On one side of a tilting camera head, this part is the pivot and also the passage for the camera's lead. Put z = 0 on the side face of a 6 x 10 x 3 mm ball bearing, which sits in the head from z = 0 to 3. The fixed housing's wall lies from z = -1.5 to -2.7. It is split through the axis and closes round a 6 mm diameter. The bearing's inner ring must stay on the part without glue.

The lead's plug, up to 3.5 x 1.6 mm in section, has to pass through end-on. The head turns 90° and loads this pivot with about 0.2 N. Between bearing and wall, the part runs through an 8.8 mm opening in the head. We need 50,000 a year.

The plug's diagonal is 3.85 mm, so the bore is 4.5 mm. That leaves walls of about 0.75 mm inside a 6 mm bearing, which is ample for 0.2 N. I turn the pin from acetal bar: it cuts cleanly, lets the lead slide, and has enough give for a press fit. All its diameters come from one chucking and run true to each other.

The journal is 6.04 mm across, so the bearing grips it by 0.04 mm. A chamfer leads it in. Next comes a 7 mm collar, 1.5 mm long. It bears only on the inner ring, sets the distance to the wall, and clears the head's opening by 0.9 mm all round.

The 6 mm neck is 1.3 mm long for the 1.2 mm wall, and an 8.5 mm flange closes it. The split housing shuts round this groove, so the pin needs no other fastening. It is 6.6 mm long in all.

The part in build123d (millimetres):

```python
"""Idler pin. Hollow, as the bush of the camera's cable. z = 0 on the shoulder of the bearing, which sits toward +z."""

from build123d import *

YOKE_GAP = 39.5
HEAD_W = 38.5
IDLER_BEARING, IDLER_BORE, IDLER_FLANGE, IDLER_LIP, IDLER_NECK = (6, 10, 3), 4.5, (8.5, 0.8), 1, 1.3  # MR106ZZ; the bore passes the plug of the camera's lead end-on
IDLER_GRIP = 0.04  # of the pin in the bearing


def turned(points, axis=Axis.Z, mode=Mode.ADD):
    """A profile revolved about z (points r, z) or about x (points x, r)."""
    with BuildSketch(Plane.XZ if axis == Axis.Z else Plane.XY) as profile:
        Polygon(*points, align=None)
    revolve(profile.sketch, axis, mode=mode)


IDLER_COLLAR = (YOKE_GAP - HEAD_W) / 2 + IDLER_LIP

r, bore, collar = IDLER_BEARING[0] / 2, IDLER_BORE / 2, IDLER_BEARING[0] / 2 + 0.5
neck, tip, journal = -IDLER_COLLAR - IDLER_NECK, IDLER_BEARING[2], r + IDLER_GRIP / 2
with BuildPart() as pin:
    turned([(bore, tip - 0.2), (bore + 0.2, tip), (journal - 0.3, tip), (journal, tip - 0.3), (journal, 0), (collar, 0), (collar, -IDLER_COLLAR), (r, -IDLER_COLLAR), (r, neck), (IDLER_FLANGE[0] / 2, neck), (IDLER_FLANGE[0] / 2, neck - IDLER_FLANGE[1]), (bore, neck - IDLER_FLANGE[1])])

result = pin.part
```
